The carriage of a dust-sealed linear slide carries its load on two bars. Between and beyond them, rollers and an arched steel strip lie open. A cover is needed over these.

Datum: the carriage's centre, with heights from the body's top face. x runs along the slide.
- Load bars: x ±37.5, y from 37 to 48.5 on both sides, top at 15.5. A flat load plate may lie on them.
- Two plastic frames, one at each end: x from 37.7 to 78.9, y ±47.2, top at 13.1.
- Each frame has an M3 thread in both flanks, at x ±59.5, height 6.0.
- The strip is 68 wide and arches up to 12.9 at the centre. It must not be touched.
- A label 0.15 thick is stuck on the strip. It reaches 0.3 high where the strip lies flat, and 13.0 where it rides over the arch as the carriage passes.

The cover carries no load except a hand or a dropped tool. It works in dust and swarf. 400 a year.

A thin lid with sides suits a folded sheet: 304, 1.2 mm thick, laser cut with six flanges folded down. Stainless needs no coating that swarf could scratch.

The top lies at 15.2, which is 0.3 under a load plate on the bars. Its underside, at 14.0, clears the strip's arch by 1.1, and by 1.0 where the label rides over it. The flanges end 1.0 above the body, so the label passes.

A hand sets the thickness. In 0.8 sheet, even if the lid rested right at the notches' ends, 76 apart, its middle, 73 wide, would sag 1.5 under 100 N and press on the strip. In 1.2 sheet that sag is 100 × 76³ / (48 × 195,000 × 10.5) = 0.45. Beyond the notches the lid rests on the frames' sides, 74 apart. Half the load crosses to them at each end, through 37 of lid, which adds 5 × 50 × 74³ / (384 × 195,000 × 5.3) = 0.26. In all it sags about 0.7, and stays 0.3 off the label.

A dropped tool can still knock the lid onto the strip. Over its 1.0 of room the lid takes up only 0.5 × 100 / 0.7 × 1.0² = 71 N mm, while 0.2 kg falling 300 brings 0.2 × 9.81 × 300 = 589. After such a knock, slide the carriage aside and check the strip for a dent.

For this the lid must rest on the frames. With their tops at 13.1 it would hang on its screws. The frames' designer is asked to make them 0.9 taller, up to 14.0, with the threads staying at 6.0, and to bevel their outer upper edges 1.5. That clears the bends, which are 1.2 in radius inside.

Outside it measures 160.8 × 96.8. The side flanges lie flat against the frames' flanks, and the end flanges stand 0.3 off the frames' ends. Two notches, open to the sides, clear the load bars by 0.3 and split each side into two flanges. The corners are left open, so each flange folds without meeting its neighbour.

Four 3.4 mm holes in the side flanges meet the M3 threads. The screws go in from the sides, so none stands up under the load plate.

The part in build123d (millimetres):

```python
"""A carriage cover. x and y start at the carriage's centre; the body's top face lies at z = 57.5."""

from build123d import *

CLEARANCE = {2.5: 2.9, 3: 3.4, 4: 4.5, 5: 5.5}


def both(*spots):
    """Each spot and its mirror image in the first coordinate."""
    return [(side * u, v) for u, v in spots for side in (1, -1)]


def pair(half, middle=0):
    return (middle - half, middle + half)


A_HALF = 48.4  # over the cover's side flanges
A_DECK_Z = 58.5
A_BAR_HALF = 37.5
A_BAR_Y = (37, 48.5)
A_BAR_TOP = 73
A_COVER_HALF, A_COVER_TOP, A_COVER_T, A_COVER_GAP, A_COVER_SCREW = 80.4, 72.7, 1.2, 0.3, (59.5, 63.5)  # its underside rests on the frames once they are raised to z = 71.5
CUT = Mode.SUBTRACT
WAY = {"+x": (1, 0, 0), "-x": (-1, 0, 0), "+y": (0, 1, 0), "-y": (0, -1, 0), "+z": (0, 0, 1), "-z": (0, 0, -1)}


def on(face, level, spots):
    """Places on a face that looks the given way, with z pointing out of it. Spots are the two other coordinates."""
    k = "xyz".index(face[1])
    across = (0, WAY[face][0], 0) if k == 0 else (1, 0, 0)
    return [Plane((*s[:k], level, *s[k:]), across, WAY[face]).location for s in spots]


def whole(half):
    """An outline from the half where its first coordinate is positive."""
    return [*half, *[(-p[0], *p[1:]) for p in reversed(half)]]


def profile(points, plane=Plane.YZ):
    """A sketch through corners (u, v) or (u, v, radius)."""
    with BuildSketch(plane) as sketch:
        Polygon(*[p[:2] for p in points], align=None)
        for u, v, *radius in points:
            if radius:
                fillet(sketch.vertices().sort_by_distance((u, v, 0))[0], radius[0])
    return sketch.sketch


def prism(points, x0, x1, mode=Mode.ADD):
    extrude(profile(points, Plane.YZ.offset(x0)), x1 - x0, dir=(1, 0, 0), mode=mode)


def box(xs, ys, zs, radius=0, about=Axis.Z, mode=Mode.ADD):
    """A block or pocket between limits, with its edges along one axis rounded."""
    with BuildPart() as block:
        with Locations(tuple(sum(s) / 2 for s in (xs, ys, zs))):
            Box(*(abs(s[1] - s[0]) for s in (xs, ys, zs)))
        if radius:
            fillet(block.edges().filter_by(about), radius)
    add(block.part, mode=mode)


def signed(side, span):
    return tuple(side * v for v in span)


def rod(places, d, depth, mode=CUT):
    with Locations(*places):
        Cylinder(d / 2, depth, align=(Align.CENTER, Align.CENTER, Align.MAX), mode=mode)


def folded_edge(half):
    """The section of the carriage cover between two flanges."""
    return whole([(half, A_DECK_Z), (half, A_COVER_TOP, 2 * A_COVER_T)]) + whole([(half - A_COVER_T, A_DECK_Z), (half - A_COVER_T, A_COVER_TOP - A_COVER_T, A_COVER_T)])[::-1]


bend = 2 * A_COVER_T
with BuildPart() as cover:
    prism(folded_edge(A_HALF), bend - A_COVER_HALF, A_COVER_HALF - bend)
    extrude(profile(folded_edge(A_COVER_HALF), Plane.XZ), A_HALF - bend, both=True)
    for side in (1, -1):
        box(pair(A_BAR_HALF + A_COVER_GAP), signed(side, (A_BAR_Y[0] - A_COVER_GAP, 2 * A_HALF)), (0, A_BAR_TOP), mode=CUT)
    rod(on("+y", A_HALF, both(A_COVER_SCREW)), CLEARANCE[3], 2 * A_HALF)

result = cover.part
```
